Inside a turning steel column, three heavy leads come up from below and twist as the column turns. This part holds the clamp that fixes their upper end. Datum: the column's axis and the top face of the diaphragm it stands on.

- The diaphragm is 10 mm steel plate. Its cable opening runs from y = −150 to y = 90 and is 380 wide in x.
- The clamp is 170 long in y, 30 high and 48 deep. It is held by two M6 × 60 screws at y = ±74, 25 above the diaphragm.
- The clamp's back lies in the plane x = 24, and the leads rise on the side of lower x.
- Allow for a pull of 200 N in any direction as the leads twist.
- It stays in the column for life. The clamp and its screws are fitted later, by one hand through a small window.
- 20 a year.

All it has to do is bridge the opening and offer two threads. A straight bar on edge does that: 280 × 50 × 10 mm in S355, laser-cut, then drilled and tapped in a jig. It is welded to the diaphragm, so the hand at the window has only the clamp and its screws to deal with.

The bar runs from y = −170 to 110, which gives 20 mm of bearing and weld at each end of the 240 mm opening. Since the opening isn't centred on the column, the two M6 holes sit off the bar's own middle, on the clamp's line.

At 50 mm high, the threads lie at mid-height, 25 mm up. The 10 mm thickness gives M6 ample thread. The worst pull is across the flat: 200 × 240 / 4 = 12,000 N·mm over 50 × 10² / 6 = 833 mm³ makes 14 MPa.

CAD program (FreeCAD, mm):

```python
"""Cable bar, drawn lying flat: X points up the column and is 0 at 25 above the diaphragm, Y is the column's own, and the face at Z = 10 takes the clamp, in the brief's plane x = 24."""

import FreeCAD as App
import Part
from FreeCAD import Vector

CLAMP_BOLTS = [(0, -74), (0, 74)]
DUCT = (0, -30)
BAR_SIZE = (50, 280, 10)

wide, long, thick = BAR_SIZE
bar = Part.makeBox(wide, long, thick, Vector(-wide / 2, DUCT[1] - long / 2, 0))
for x, y in CLAMP_BOLTS:
    bar = bar.cut(Part.makeCylinder(6 / 2, thick, Vector(x, y, 0)))

result = bar
Part.show(result)
```
